Infrared light from one galaxy arrives from above as an f/15 beam and must be turned 90° into a horizontal 6.4 mm bore, coming to a focus 20 mm after this part; the picked patch is 1.6 mm square. From the point where the two light axes cross, the aluminium holder offers a floor 4 mm below, a front wall 4 mm ahead that rises to 2.5 mm above, and the bore's mouth 5 mm behind, in a seat 9.6 mm wide and open at both sides. The part is set last, with an alignment telescope, to take up the optical errors that remain, and lives in vacuum at 115 K; the yearly need is 25.

At the mirror the beam is the patch's diagonal plus 20/15: 2.3 + 1.3 = 3.6 mm across. A 45° face that looks 7 mm square along either axis leaves room for the last alignment.

The body is a prism 7.5 mm long and high and 7 mm wide. Its underside and front are flat, to lie in glue on the holder's floor and wall, and it ends 1.5 mm short of the bore's mouth. Pressed home on both, it could only slide sideways, which steers no light; so the last alignment tilts it in the wet glue. A tilt of 1° lifts one edge by 7.5 × sin 1° = 0.13 mm, and the glue fills that wedge. Lands 0.5 mm wide replace the sharp edges at both ends of the slanted face. There is no screw hole: the glue alone holds the mirror, and is left to harden once the telescope shows it is right.

6061 matches the holder, so both shrink alike and the bond is not sheared on cooling. The slanted face is fly-cut, nickel-plated, polished and gilded, as gold reflects infrared well.

The model, in build123d:

```python
"""Tip mirror. `skin` is the stock on a mirror's face before it is fly-cut."""

import math
from build123d import *

LAND = 0.5
TIP_HALF = 4
TIP_W = 7


def outline(points, radius=0, corners=None):
    """A polygon whose corners, or those listed, are rounded."""
    with BuildSketch() as sketch:
        Polygon(*points, align=None)
        if radius:
            fillet([v for v in sketch.vertices() if corners is None or any(math.dist((v.X, v.Y), c) < 0.01 for c in corners)], radius)
    return sketch.sketch


skin = 0

a, b, more = TIP_HALF, TIP_HALF - LAND, skin * math.sqrt(2)
with BuildPart() as prism:
    extrude(Plane.XZ * outline([(-a, -a), (b, -a), (b, more - b), (more - b, b), (-a, b)]), TIP_W / 2, both=True)

result = prism.part
```
